A small power board, 46 mm wide and 32 high, stands upright on a robot's round deck, and this part holds it there. With the deck's top and the board's front face as datums, the board's lower edge is 6 mm up, and its two M3 screws are 26 mm up, 18.5 mm each side of the middle. Solder tails stand 1.8 mm out of the front face. The deck has two M3 threads, 15 mm each side of the middle and 5.5 mm behind the board's front face. Two 9.5 mm posts rise 29.1 mm each side, 12.9 mm behind it, and other boards begin 22 mm in front. Plugs are pushed onto the board from above by hand. Indoors; one a year.

One upright face and one foot make an L, so a single bend in laser-cut sheet is enough. At one a year that needs no tool of its own.

The upright stands in front of the board, and the foot runs back 17 mm beneath it to reach the deck's threads. The push of a plug then comes down over the foot, not beyond it.

The foot is 46 mm wide, as the board is. The posts leave 48.6 mm between them, so there is 1.3 mm on each side. The upright is 39 mm high and ends just above the board's top edge.

Two 4.2 mm holes take pressed-in standoffs, 6 mm long through 1.52 mm of sheet, which hold the board 4.5 mm off the metal and keep the solder tails clear. Standoffs of this size need about 6 mm from their hole's centre to the sheet's edge, or the edge bulges and grips them less. An upright as narrow as the foot would leave them 4.5 mm, so from 5 mm above the deck it is 49 mm wide, which leaves 6 mm. The bend and the foot stay at 46 mm, as only the foot reaches back between the posts. The foot's holes are 3.4 mm, for M3 screws put in before the board goes on.

The part in CadQuery (millimetres):

```python
"""Regulator bracket. The origin is on the deck's top, in the middle of the upright's front face, 6 mm in front of the board's front face; +y runs back."""

import cadquery as cq

M3_CLEAR = 3.4
CLINCH_HOLE = 4.2
SHEET_T, BEND_R = 1.52, 1.6
BRACKET_W = 46  # foot and bend
UPRIGHT_W = 49  # leaves 6 mm from the standoffs' centres to the edge
UPRIGHT_WIDE_Z = 5  # the upright is wide from here up, clear of the bend
BRACKET_H = 39
BRACKET_FOOT = 17
BRACKET_SCREWS = [(-15, 11.5), (15, 11.5)]
REGULATOR_UP = 22
REGULATOR_SCREWS = [(-18.5, 4), (18.5, 4)]

bracket = (
    cq.Workplane("YZ")
    .polyline([
        (0, 0),
        (BRACKET_FOOT, 0),
        (BRACKET_FOOT, SHEET_T),
        (SHEET_T, SHEET_T),
        (SHEET_T, BRACKET_H),
        (0, BRACKET_H),
    ])
    .close()
    .extrude(BRACKET_W / 2, both=True)
    .edges(cq.selectors.NearestToPointSelector((0, SHEET_T, SHEET_T)))
    .fillet(BEND_R)
    .edges(cq.selectors.NearestToPointSelector((0, 0, 0)))
    .fillet(BEND_R + SHEET_T)
)

upright = (
    cq.Workplane("XY", origin=(0, 0, UPRIGHT_WIDE_Z))
    .box(UPRIGHT_W, SHEET_T, BRACKET_H - UPRIGHT_WIDE_Z, centered=(True, False, False))
)

result = (
    bracket.union(upright)
    .copyWorkplane(cq.Workplane("XY", origin=(0, 0, SHEET_T)))
    .pushPoints(BRACKET_SCREWS)
    .hole(M3_CLEAR)
    .copyWorkplane(cq.Workplane("XZ", origin=(0, 0, REGULATOR_UP)))
    .pushPoints(REGULATOR_SCREWS)
    .hole(CLINCH_HOLE)
)
```
